A robot's camera mast leans forward at 45° out of an opening in the roof, and this part hides it and keeps rain out of the electronics below. Datum is the roof's surface above the centre of the mast's foot: the opening is 126 mm wide and runs from 59 mm forward to 49 back, a hatch ends 87 mm forward, and the mast, a 70 × 50 mm tube, ends in a plate 78 × 82 mm centred 132 mm forward and 119 up, under a head plate at 125 mm, whose rear edge lies 85 forward. Foam tape 1.5 mm thick, to be squeezed to 1 mm, seals against roof and head plate; four M5 screws at 53 mm to either side and 32 fore and aft clamp the mast's foot, 13.4 mm below the roof, through sealing washers 14 mm across and steel sleeves 10 mm across and 17 long. It bears only its own weight and knocks, must look finished, and 40 are made yearly.

A hollow body that leans 45° and has legs under its flange would need a mould with slides, too much for 40 a year. I print it in PA12 powder, then fill and paint it.

The body is 90 mm wide. It runs from 122 mm long at the foot to 102 at the top and follows the mast, with room round the mast's upper plate. Side walls are 2.5 mm. Front and rear walls measure 3.75 mm along the level, because they slope and would otherwise come out thinner than the sides.

A flange 150 mm wide and 2.6 thick covers the roof opening with enough margin for the tape, and stops 0.5 mm short of the hatch. Flange and upper edge each leave 1 mm for the squeezed foam. At the rear the upper edge ends flush with the head plate, so the tape bears on the wall's full 3.75 mm. A top 104 mm long would stand out 2 mm there: the tape would bear on only 1.75 mm, and rain could gather on the ledge. At 102 mm the top still clears the mast's upper plate by 2.3.

Four legs, 15 mm across with a 10.3 bore, reach down round the steel sleeves. The screws clamp steel on steel, so the nylon can't creep and loosen the mast.

The part in FreeCAD (millimetres):

```python
"""Pedestal cover. Its flange closes the mast's opening on foam tape; it lifts off with mast and head.
The roof's surface above the centre of the mast's foot lies at (0, 199, 459); -y is forward."""

import FreeCAD as App
import Part
from FreeCAD import Vector

PLATE = 4.76
THICK = 6.35
TOP_Z = 459
CHANNEL_X = 78
PANEL_HALF = CHANNEL_X - 3
PANEL_GAP = 0.5
HATCH_Y = -9
HATCH_L = 242
HATCH_GAP = 1
HATCH_Z = TOP_Z + HATCH_GAP
LIDAR_Z = 444
POST_TOP = LIDAR_Z - PLATE
MAST_POSTS = [(x, y) for x in (-53, 53) for y in (-32, 32)]
MAST_Y = 199
HEAD_Z = 584
MAST_Z = (POST_TOP + THICK, HEAD_Z - THICK)
PEDESTAL_W, PEDESTAL_FOOT, PEDESTAL_TOP = 90, (133, 255), (12, 114)  # the top's rear is flush with the head plate's
MAST_SLEEVE = (5.3, 10, 17)  # the mast's screws clamp through these, and not through the pedestal's plastic
PEDESTAL_SCREWS, PEDESTAL_Z = [(x, MAST_Y + y) for x, y in MAST_POSTS], MAST_Z[0] + MAST_SLEEVE[2]
COVER_WALL = 2.5


def block(x, y, z):
    """A box between limits."""
    return Part.makeBox(x[1] - x[0], y[1] - y[0], z[1] - z[0], Vector(x[0], y[0], z[0]))


height = HEAD_Z - HATCH_Z - HATCH_GAP


def section(k, wall):
    front, back = (a + (b - a) * k for a, b in zip(PEDESTAL_FOOT, PEDESTAL_TOP))
    radius = 5 - wall
    centre = Vector(0, (front + back) / 2, HATCH_Z + k * height)
    dx = PEDESTAL_W / 2 - wall - radius
    dy = (back - front - 3 * wall) / 2 - radius
    corners = [(dx, dy, 0), (-dx, dy, 90), (-dx, -dy, 180), (dx, -dy, 270)]
    arcs = [Part.makeCircle(radius, centre + Vector(x, y, 0), Vector(0, 0, 1), a, a + 90) for x, y, a in corners]
    edges = []
    for arc, following in zip(arcs, arcs[1:] + arcs[:1]):
        edges += [arc, Part.makeLine(arc.Vertexes[-1].Point, following.Vertexes[0].Point)]
    return Part.Wire(edges)


cover = block((-PANEL_HALF, PANEL_HALF), (HATCH_Y + HATCH_L / 2 + PANEL_GAP, PEDESTAL_FOOT[1] + 8), (HATCH_Z, PEDESTAL_Z))
rear_corners = [e for e in cover.Edges
                if e.CenterOfMass.y > PEDESTAL_FOOT[1] + 8 - 0.01 and abs(e.CenterOfMass.x) > PANEL_HALF - 0.01]
cover = cover.makeFillet(12, rear_corners)
cover = cover.fuse(Part.makeLoft([section(0.01, 0), section(1, 0)], True, True)).removeSplitter()
cover = cover.cut(Part.makeLoft([section(-0.02, COVER_WALL), section(1.02, COVER_WALL)], True, True))

# legs down to the mast's foot
feet = [Vector(x, y, PEDESTAL_Z - MAST_SLEEVE[2]) for x, y in PEDESTAL_SCREWS]
cover = cover.multiFuse([Part.makeCylinder(MAST_SLEEVE[1] / 2 + 2.5, MAST_SLEEVE[2], p) for p in feet])
cover = cover.cut([Part.makeCylinder(MAST_SLEEVE[1] / 2 + 0.15, MAST_SLEEVE[2], p) for p in feet])

result = cover.removeSplitter()
Part.show(result)
```
